Cables from six legs cross the welded base of a motion platform in a covered duct, and this is the duct's floor. Datum is the base's centre on top of the frame, x along the duct. It fits between a corner plate at x = -565 mm and a socket plate at x = 540. The frame has M5 threads on the centre line at x = -450, -390, -350, -165, 60, 120 and 305. The duct carries 230 V motor cables, so the screws at -450 and 60, on 10 mm toothed washers, must also earth it to the frame. A cover's skirts, 77 mm apart inside, come down over it and are held by ST3.5 tapping screws on both sides, 8 mm up, at x = -440, 145, 230 and 380. Cables enter sideways, their undersides 16 mm up, over edges that carry a 1.1 mm guard strip. An M5 earth lug with a 10 mm ring, 24 mm long overall, must lie on the bare frame at (265, -21), pointing to +x. The site is indoors; 30 are needed a year.

A shallow channel does the job: a floor with two low sides that the cover grips. At 30 a year it is laser cut from 1.52 mm DC01 and bent twice, with no tooling of its own, then powder coated.

- **Sides:** 14 mm high. With the guard strip they reach 15.1 mm, under the lowest cable at 16 mm, and still leave room for the cover's screws at 8 mm.
- **Width:** 76.96 mm outside, so the skirts spring on without a gap.
- **Length:** 1102.5 mm, which stops 2 mm short of the corner plate and 0.5 mm short of the socket plate.
- **Floor holes:** 6.6 mm for M5, which gives 0.8 mm of play all round for threads in a welded frame.
- **Bonding:** the coat would insulate the duct from its earthing screws, so the floor's upper side is masked 12 mm wide round the holes at x = -450 and 60. With the play, a washer reaches 5 + 0.8 = 5.8 mm from the hole's centre.
- **Side holes:** 2.7 mm pilots for the tapping screws.
- **Earth:** a window of 40 x 16 mm clears the lug by 3 mm on each side.

CAD program (build123d, mm):

```python
"""Main tray."""

from build123d import *

SHEET, BEND_R = 1.52, 1.52
DUCT_W = 80
TRAY_H = 14
TRAY_W = DUCT_W - 2 * SHEET  # the lid's long flanges spring over it
MAIN_FROM = -563
MAIN_TO = 540
SEAM_GAP = 0.5
MAIN_DIVIDER = (325, (25, 210))
DIVIDER_WEST, DIVIDER_FROM = -375, 95
MAIN_GRIP = -390
MAIN_BONDS = (-450, 60)
MAIN_DIVIDER_SCREWS = [start + x for start in (DIVIDER_WEST, DIVIDER_FROM) for x in MAIN_DIVIDER[1]]
MAIN_SCREWS = (MAIN_GRIP, *MAIN_DIVIDER_SCREWS, *MAIN_BONDS)
LONG_LID_SCREWS = (-440, 145)
SHORT_LID_SCREWS = (230, 380)
LID_SCREW_Z = 8
LID_PILOT = 2.7
EARTH_AT = (265, -21)
EARTH_WINDOW = (40, 16)
LUG_L = 19
METRIC = {4: (0.7, 3.3, 4.5, 8, 4.5), 5: (0.8, 4.2, 5.5, 10, 5.5), 6: (1, 5, 6.6, 11, 6.5), 8: (1.25, 6.8, 9, 14, 8.5), 10: (1.5, 8.5, 11, 18, 10.5), 16: (2, 14, 17.5, 26, 16.5)}


def channel(width, height):
    """The section of a sheet bent up on both sides, its underside at 0."""
    with BuildSketch() as section:
        with Locations((0, height)):
            RectangleRounded(width, 2 * height, BEND_R + SHEET)
            RectangleRounded(width - 2 * SHEET, 2 * (height - SHEET), BEND_R, mode=Mode.SUBTRACT)
        Rectangle(width, 2 * height, mode=Mode.INTERSECT)
    return section.sketch


def tray(start, end, floor_screws, lid_screws, windows=()):
    with BuildPart() as piece:
        extrude(Plane.YZ.offset(start) * channel(TRAY_W, TRAY_H), amount=end - start, dir=(1, 0, 0))
        with Locations(*[(x, 0) for x in floor_screws]):
            Hole(METRIC[6][2] / 2)
        with Locations(*[Pos(x, 0, LID_SCREW_Z) * Rot(90, 0, 0) for x in lid_screws]):
            Hole(LID_PILOT / 2)
        for x, y, length, width, radius in windows:
            with BuildSketch(Pos(x, y)):
                RectangleRounded(length, width, radius)
            extrude(amount=SHEET, mode=Mode.SUBTRACT)
    return piece.part


MAIN_TRAY = (MAIN_FROM, MAIN_TO - SEAM_GAP, MAIN_SCREWS, LONG_LID_SCREWS + SHORT_LID_SCREWS, [(EARTH_AT[0] + LUG_L / 2, EARTH_AT[1], *EARTH_WINDOW, 4)])

result = tray(*MAIN_TRAY)
```
